- Houses four sprung contacts in the tip of a steel trunking plug, 400 V and 40 A, and keeps the poles apart.
- Lengths are from the plug's tip, depths from its middle plane.
- Room: 39 mm high, from 11.5 ahead to 13 behind, ending at 75. A dish 31 mm high brings the front to 8 ahead.
- Incoming pins: four, 3 mm round, 9 mm pitch, 4.5 behind. Rubber sleeves on them, 6.4 mm over the lips, end at 11.5 and need 5.8 mm bores.
- Contacts: 40 long, 6.5 wide, 7.5 high, starting at 17. A 6.5 mm long clip grips each, centred at 23.
- Wires, 6 mm, leave rearwards through a 4 mm rubber sheet. A 1.5 mm cover closes the back.
- A peg, 3.2 x 8.4 x 7 mm, passes the dish at 25, its outer end 9 ahead.
- Plugging pushes with 150 N. IP55. 20,000 a year.

Four live contacts need separate rooms, and the plugging force needs a way into the steel. I make an open tray, so that clips, contacts, wires and rubber all go in from the back before the cover closes it. It is injection moulded in PA6-GF30 V0, which is stiff, insulating and flame-retardant.

The pockets are 7.3 mm wide, which leaves 1.7 mm walls at 9 mm pitch. A sill stands behind the contacts and takes the plugging force: 150 / (4 x 1.5 x 7) = 3.6 MPa in shear. A socket 3.5 mm deep under the floor passes the force to the peg.

In front, tubes 7.5 mm long with 5.8 mm bores receive the rubber sleeves, and funnels narrowing from 5.6 to 3.3 mm guide the pins. Behind the pockets, a 6 mm chamber gives the 4 mm sheet room to spread when squeezed.

The tray is 38.4 mm high, to pass the 39 mm steel.

CAD program (FreeCAD, mm):

```python
"""Contact block. x starts at the front of its nose wall, 13.5 from the plug's tip; z runs backwards from the plug's middle plane."""

from math import radians, tan

import FreeCAD as App
import Part
from FreeCAD import Vector

CASE_W = 30
CASE_T = 0.8
PLAY = 0.2
CASE_BORE = CASE_W - 2 * CASE_T
PLUG_W = CASE_BORE - 2 * PLAY
SLOT_R = 0.5
TONGUE_T = 1
SUNK = 1.5  # depth of the dish's rim below the plug's front
DISH_X = 25
DISH_DEEP = 5
DRAFT = 0.5
POLES, PITCH = ("L1", "L2", "L3", "N"), 9
POLE_Y = 4.5  # behind the middle, clear of the dish
CONTACT_H = 7.5
JAW_L = 24
JAW_W = 5
TROUGH_L = 16
FLARE_L = 2.5
LAND_L = 7
CLIP_L = 6.5
SKIN, END_WALL, POCKET_W, POCKET_R, TRAY_H = 1.5, 2, 7.3, 0.3, 38.4
WIRE_SLOT = 6.4
WIRE_RISE = 4.4
WIRE_IN = 6
SHROUD_D, SHROUD_BORE, SHROUD_LEAD, STUB_HOLE = 8, 5.8, 0.4, 3.3
BLOCK_SHROUD = 7.5
PEG_L, PEG_H, PEG_DEEP, PEG_GRIP = 3.2, 8.4, 7, 3.5
WELD_BITE = 0.15
BLOCK_X, JAW_X, CHAMBER_L, CHAMBER_H = 13.5, 3.5, 6, 35.8
SILL_X = JAW_X + JAW_L + TROUGH_L + PLAY
CHAMBER_X = SILL_X + WIRE_IN + END_WALL
BLOCK_L = CHAMBER_X + CHAMBER_L + END_WALL
BLOCK_FLOOR, BLOCK_RIM = POLE_Y + JAW_W / 2 - CONTACT_H, PLUG_W / 2 - TONGUE_T - PLAY - SKIN
BLOCK_FOOT = SUNK + TONGUE_T + 2 * PLAY - PLUG_W / 2
BLOCK_PEG = DISH_X - BLOCK_X, 0, DISH_DEEP - PLUG_W / 2
BLOCK_WIRE = BLOCK_FLOOR + WIRE_RISE
CLIP_X = FLARE_L + LAND_L / 2
POLE_ROW = [(k - (len(POLES) - 1) / 2) * PITCH for k in range(len(POLES))]
X_DIR, Z_DIR = Vector(1, 0, 0), Vector(0, 0, 1)


def outline(x, y, z, length, width, r):
    """A level rectangle centred on x, y, with its corners rounded if r is not 0."""
    a, b = length / 2 - r, width / 2 - r
    centres = [Vector(x + a, y + b, z), Vector(x - a, y + b, z), Vector(x - a, y - b, z), Vector(x + a, y - b, z)]
    if r == 0:
        return Part.makePolygon(centres + centres[:1])
    arcs = [Part.makeCircle(r, c, Z_DIR, 90 * k, 90 * k + 90) for k, c in enumerate(centres)]
    edges = []
    for arc, following in zip(arcs, arcs[1:] + arcs[:1]):
        edges += [arc, Part.makeLine(arc.Vertexes[-1].Point, following.Vertexes[0].Point)]
    return Part.Wire(edges)


def drafted(x, y, z, length, width, height, r=0):
    """A block that narrows by the draft from z on, upwards or (height < 0) downwards."""
    lean = abs(height) * tan(radians(DRAFT))
    start = outline(x, y, z, length, width, r)
    end = outline(x, y, z + height, length - 2 * lean, width - 2 * lean, r - lean if r else 0)
    return Part.makeLoft([start, end], True, True)


def peg_seat(length, under, peg, steel_t):
    """Two ribs that stand on the steel, and between them a socket in which the peg bottoms."""
    x, _, z = peg
    mouth = z + PEG_DEEP - PEG_GRIP
    ribs = [drafted(1 + length / 2, side * (PEG_H + SKIN + PLAY) / 2, under, length, SKIN,
                    z + steel_t + PLAY - under) for side in (1, -1)]
    boss = drafted(x, 0, under, PEG_L + 2 * SKIN, PEG_H + SKIN, mouth - under)
    socket = drafted(x, 0, mouth, PEG_L - 2 * WELD_BITE, PEG_H - 2 * WELD_BITE, PEG_GRIP, SLOT_R)
    return boss.fuse(ribs).cut(socket)


def shrouds(length):
    """A tube round each pole, in which a rubber sleeve seals."""
    outer, inner, lean = SHROUD_D / 2, SHROUD_BORE / 2, length * tan(radians(DRAFT))
    tubes = []
    for y in POLE_ROW:
        tip = Vector(-length, y, POLE_Y)
        tube = Part.makeCone(outer - lean, outer, length + PLAY, tip, X_DIR)
        lead = Part.makeCone(inner + SHROUD_LEAD, inner, 2 * SHROUD_LEAD, tip, X_DIR)
        bore = Part.makeCone(inner, inner - lean, length + PLAY - 2 * SHROUD_LEAD,
                             tip + Vector(2 * SHROUD_LEAD, 0, 0), X_DIR)
        tubes.append(tube.cut([lead, bore]))
    return tubes


def slots(x, z, width, reach):
    """A round-bottomed slot for each wire, reaching both ways from x."""
    r, lean = width / 2, PLUG_W * tan(radians(DRAFT))
    parts = []
    for y in POLE_ROW:
        left, right = Vector(x - reach, y - r, z), Vector(x - reach, y + r, z)
        bottom = Part.Arc(left, Vector(x - reach, y, z - r), right).toShape()
        sides = Part.makePolygon([right, right + Vector(0, lean, PLUG_W), left + Vector(0, -lean, PLUG_W), left])
        parts.append(Part.Face(Part.Wire([bottom] + sides.Edges)).extrude(Vector(2 * reach, 0, 0)))
    return parts


def tray_body():
    return drafted(BLOCK_L / 2, 0, BLOCK_RIM, BLOCK_L, TRAY_H, BLOCK_FOOT - BLOCK_RIM, 0.8)


def tray():
    """On two runners, with a pocket for each pole and a chamber for the rubber sheet."""
    top = BLOCK_FLOOR - SKIN
    foot_y = TRAY_H / 2 - SKIN
    top_y = foot_y - (top - BLOCK_FOOT) * tan(radians(DRAFT))
    profile = Part.makePolygon([Vector(0, -foot_y, BLOCK_FOOT), Vector(0, foot_y, BLOCK_FOOT),
                                Vector(0, top_y, top), Vector(0, -top_y, top), Vector(0, -foot_y, BLOCK_FOOT)])
    channel = Part.Face(profile).extrude(Vector(BLOCK_L, 0, 0))
    depth = BLOCK_FLOOR - BLOCK_RIM
    pockets = [drafted(CHAMBER_X / 2, y, BLOCK_RIM, CHAMBER_X - 2 * END_WALL, POCKET_W, depth, POCKET_R)
               for y in POLE_ROW]
    chamber = drafted(CHAMBER_X + CHAMBER_L / 2, 0, BLOCK_RIM, CHAMBER_L, CHAMBER_H, depth, POCKET_R)
    return tray_body().cut([channel, chamber] + pockets)


nest = [JAW_X + CLIP_X + side * (CLIP_L / 2 + PLAY + SKIN / 2) for side in (1, -1)]
block = tray().fuse([peg_seat(BLOCK_L - END_WALL, BLOCK_FLOOR - SKIN, BLOCK_PEG, TONGUE_T)] + shrouds(BLOCK_SHROUD))
block = block.removeSplitter()

# two sills nest the clips, a third takes the plugging force
sill_w = TRAY_H - SKIN
sills = [Part.makeBox(SKIN, sill_w, WIRE_RISE - WIRE_SLOT / 2, Vector(x - SKIN / 2, -sill_w / 2, BLOCK_FLOOR))
         for x in (*nest, SILL_X + SKIN / 2)]
block = block.fuse(sills).removeSplitter()

for x in (CHAMBER_X, BLOCK_L):
    block = block.cut(slots(x - END_WALL / 2, BLOCK_WIRE, WIRE_SLOT, END_WALL))

sink_r, hole_r = (SHROUD_BORE - PLAY) / 2, STUB_HOLE / 2
for y in POLE_ROW:
    start = Vector(0, y, POLE_Y)
    hole = Part.makeCylinder(hole_r, JAW_X, start, X_DIR)
    sink = Part.makeCone(sink_r, hole_r, sink_r - hole_r, start, X_DIR)  # 90 degrees
    block = block.cut(hole.fuse(sink))

result = block.removeSplitter()
Part.show(result)
```
